- Carries a marker lamp on the sloping nose of an outdoor robot and gives it a finished surround.
- Datum: the nose's outer surface, on the lamp's axis.
- Nose: a flat plastic wall 4 mm thick with a 16.5 mm hole, square to the axis.
- Lamp: head 24 across and 5 high with its lens; behind it an M16 thread 23 long; 15 g. A nut 2.8 high and 19 across flats holds it from inside.
- The lamp should stand proud of the nose, and the nut's pull should not dent the thin wall.
- Room: 25 mm round the axis.
- Rain, sun, washing; -25 to 50 °C.
- Needed: 300 a year.

There is hardly any load here, and 300 small rings a year do not call for a mould. I print them in PA12 powder and paint them against the sun.

The ring is a cone, 40 mm across on the nose and 28 at the top, so the nut's pull spreads over a wide foot and rain runs off. The top leaves a 2 mm border round the 24 mm lamp head.

The foot spares only the outside of the wall. Inside, the nut itself bears on about 99 mm² round the hole, against 1040 under the foot. Tightened to 2 N m it pulls with some 600 N, which makes 6 MPa there and won't dent the plastic; it should be tightened no further.

Height follows from the thread: 23 less 4 of wall and 2.8 of nut leaves 16.2 mm. At 12 mm high the lamp stands well proud, and 4 mm of thread still shows behind the nut.

The plain 16.5 mm bore matches the hole in the wall, so the lamp's own thread centres the ring and no other fastening is needed. A straight 1.5 mm edge at the foot avoids a feather edge that would chip.

The lamp's thread has 0.25 mm of air all round, so water that crept under the foot or under the lamp's head would run on past it into the robot. I therefore bed both faces in neutral silicone when the lamp is fitted: each gets an unbroken 2 mm bead round the bore, which the nut presses flat while it is wet, and what oozes out is wiped off. To change a lamp, one cuts it loose and lays fresh beads.

The model, in build123d:

```python
"""Lamp bezel."""

from functools import cache
from build123d import *

LAMP_D = 24
BEZEL_D = 40
BEZEL_H = 12


def chamfered(profile):
    """A turned profile of (diameter, z) or (diameter, z, chamfer) as plain (radius, z) corners."""
    points, out = [Vector(p[0] / 2, p[1]) for p in profile], []
    for k, (p, corner) in enumerate(zip(points, profile)):
        neighbours = points[k - 1], points[(k + 1) % len(points)]
        out += [p + (q - p).normalized() * corner[2] for q in neighbours] if len(corner) > 2 else [p]
    return [(p.X, p.Y) for p in out]


def turned(profile, mode=Mode.ADD):
    with BuildSketch(Plane.XZ) as section:
        Polygon(*chamfered(profile), align=None)
    revolve(section.sketch, Axis.Z, mode=mode)


BEZEL_PROFILE = [(16.5, 0), (BEZEL_D, 0), (BEZEL_D, 1.5), (LAMP_D + 4, BEZEL_H), (16.5, BEZEL_H)]  # both flat faces are bedded in silicone


@cache
def make_lamp_bezel():
    with BuildPart() as bezel:
        turned(BEZEL_PROFILE)
    return bezel.part


result = make_lamp_bezel()
```
